A rivet feeder blows spent steel mandrels, Ø2.7 and about 30 long, into a container that the operator lifts out by hand and empties. It should hold 500.

Depths are from the cabinet's top face, radii from the container's axis.
- Opening: Ø85, with a slot 7 wide out to radius 45.5, a quarter turn anticlockwise from the nozzle, seen from above.
- Nozzle: bore 8, level, 50 deep, ending at radius 43.2. A soft foam ring of Ø32 round it reaches in to radius 38.2 and must seal when the container is in.
- Inserts: steel liner Ø76.1 × 64 long, to face the jet, with a Ø16 hole at the nozzle for the mandrels; steel filter disc 76 × 3, through which the air leaves below; plug Ø76.3 with a Ø77.2 snap bead 6 deep.
- Below, 22 off the axis, a Ø8 switch ends 148 deep. It must sense the filter within 3 mm.

60 a year.

Sixty cups a year do not pay for a mould, so the bin is printed in PETG, standing on its floor. The rim and a small key overhang by no more than 5 and 3.

The outside is Ø84, which presses the foam ring by 3.8 and slides through the opening. A 4 mm chamfer at the foot leads it past the foam. The bore of 76.4 takes liner, filter and plug, and a shallow groove of Ø77.6 catches the plug's bead. A Ø94 rim rests on the cabinet. The key fits the slot, so the Ø12 window always faces the nozzle.

The bin is 150 deep. Its floor is only a ledge, 3 thick, round a Ø62 opening. The filter is glued on it, the air leaves through it, and the switch reaches in to about 1 below the steel.

Under the window some 400 cm³ are left. A mandrel has 0.17 cm³, so even at a loose filling of a third there is room for over 700.

CAD program (CadQuery, mm):

```python
"""Mandrel bin."""

import cadquery as cq

MANDREL_BORE = 8
BIN_D = 84
BIN_WINDOW = -50
BIN_DEEP = 150
BIN_BORE = 76.4
BIN_BEAD = -6
BIN_FLOOR = 3 - BIN_DEEP  # the ledge on which the filter is bedded in glue

cup = (
    cq.Workplane("XZ")
    .polyline([
        (62 / 2, -BIN_DEEP),
        (BIN_D / 2 - 4, -BIN_DEEP),
        (BIN_D / 2, -BIN_DEEP + 4),
        (BIN_D / 2, 0),
        (BIN_D / 2 + 5, 0),
        (BIN_D / 2 + 5, 2),
        (BIN_BORE / 2 + 1, 2),
        (BIN_BORE / 2, 1),
        (BIN_BORE / 2, BIN_BEAD + 0.4),
        (BIN_BORE / 2 + 0.6, BIN_BEAD),
        (BIN_BORE / 2 + 0.6, BIN_BEAD - 2),
        (BIN_BORE / 2, BIN_BEAD - 3),
        (BIN_BORE / 2, BIN_FLOOR),
        (62 / 2, BIN_FLOOR),
    ])
    .close()
    .revolve(360, (0, 0, 0), (0, 1, 0))
)

window = (
    cq.Workplane("YZ")
    .center(0, BIN_WINDOW)
    .circle((MANDREL_BORE + 4) / 2)
    .extrude(-BIN_D)
)

# key
key = (
    cq.Workplane("XY")
    .box(6, 4, 10, centered=(True, False, False))
    .translate((0, -BIN_D / 2 - 3, -10))
)

result = cup.cut(window).union(key)
```
